Design the fixed core of a drone's outrunner motor: it holds the stator outside and the shaft's bearings inside. Heights are from the underside of the pod's deck.
- Deck: 3 mm thick, with a 29.3 mm hole. Four M3 × 8 screws come up through it on a 26 mm square.
- Stator: bore 36 mm, 20 mm high, bonded on, with its underside at 11 mm.
- Bearings: two 6901 (12 × 24 × 6 mm), the lower from 0 to 6 mm, the upper with its top at 31 mm.
- A wave spring, 23.6 × 20 mm, works at 0.5 mm height under the upper bearing's outer ring, which must slide. The lower one is fixed.
- Loads: 155 N of lift, which pulls the lower bearing upward, and 6 N m of torque.
- Mist and washing water pass through the motor.

Both bearing seats and the stator's seat must run true to each other, so this is a turned part, made from 6061-T6 bar in two chuckings.

A 29 mm pilot centres it in the deck. Above that a flange, 44 mm across and 8 mm high, lifts the stator to its place and gives the four screws 5.8 mm of thread without breaking through. They share the torque easily: 6 N m / (4 × 18.4 mm) = 82 N each.

The stator slides onto a 35.9 mm spigot, which leaves 0.1 mm for adhesive. Inside, the bore narrows to 20.5 mm between the bearings. Its lower shoulder takes the lift from the lower bearing's outer ring, and its upper one carries the spring. The lower seat is 23.99 mm, for a press fit. The upper is 24.02 mm, so that its ring can follow the spring. Anodising protects it from the mist; the fits are masked.

The part in CadQuery (millimetres):

```python
"""Carrier. The motor's axis is z, and the underside of the pod's deck lies at z = 14."""

import math
import cadquery as cq

BOND = 0.1  # play on the diameter of a bonded seat
POD_TOP = 17
DECK = 3
CARRIER_HOLES = [(x, y) for x in (-13, 13) for y in (-13, 13)]
BEARING_D = 24
BEARING_W = 6
CARRIER_D, CARRIER_PILOT, CARRIER_FOOT = 44, 29, POD_TOP - DECK
CARRIER_WAIST, CARRIER_THREAD = 20.5, 5.8
STATOR_BORE = 36
STACK_FROM = 25
STACK_TO = 45
BEARING_SEAT = BEARING_D - 0.01
FLOATING_SEAT = BEARING_D + 0.02
PRELOAD_ROOM = 0.5


def tan(degrees):
    return math.tan(math.radians(degrees))


def tapped(d, depth):
    """A blind tapped hole: the thread at its major diameter, and the tap drill's hole past it."""
    core = {3: 2.5, 4: 3.3, 5: 4.2}[d] / 2
    deep = depth + 2.5 * (d - 2 * core)
    return (
        cq.Workplane("XZ")
        .polyline([(0, 0), (d / 2, 0), (d / 2, depth), (core, depth), (core, deep), (0, deep + core * tan(31))])
        .close()
        .revolve(360, (0, 0, 0), (0, 1, 0))
    )


CARRIER_OUTSIDE = [(CARRIER_PILOT / 2 - 0.5, CARRIER_FOOT), (CARRIER_PILOT / 2, CARRIER_FOOT + 0.5), (CARRIER_PILOT / 2, POD_TOP), (CARRIER_D / 2, POD_TOP), (CARRIER_D / 2, STACK_FROM),
                   ((STATOR_BORE - BOND) / 2, STACK_FROM), ((STATOR_BORE - BOND) / 2, STACK_TO - 0.6), ((STATOR_BORE - BOND) / 2 - 0.6, STACK_TO)]
SPRING_SEAT = STACK_TO - BEARING_W - PRELOAD_ROOM
CARRIER_INSIDE = [(BEARING_D / 2 + 0.4, STACK_TO), (FLOATING_SEAT / 2, STACK_TO - 0.4), (FLOATING_SEAT / 2, SPRING_SEAT), (CARRIER_WAIST / 2, SPRING_SEAT),
                  (CARRIER_WAIST / 2, CARRIER_FOOT + BEARING_W), (BEARING_SEAT / 2, CARRIER_FOOT + BEARING_W), (BEARING_SEAT / 2, CARRIER_FOOT + 0.4), (BEARING_D / 2 + 0.4, CARRIER_FOOT)]

carrier = (
    cq.Workplane("XZ")
    .polyline(CARRIER_OUTSIDE + CARRIER_INSIDE)
    .close()
    .revolve(360, (0, 0, 0), (0, 1, 0))
)
for x, y in CARRIER_HOLES:
    carrier = carrier.cut(tapped(3, CARRIER_THREAD).translate((x, y, POD_TOP)))

result = carrier
```
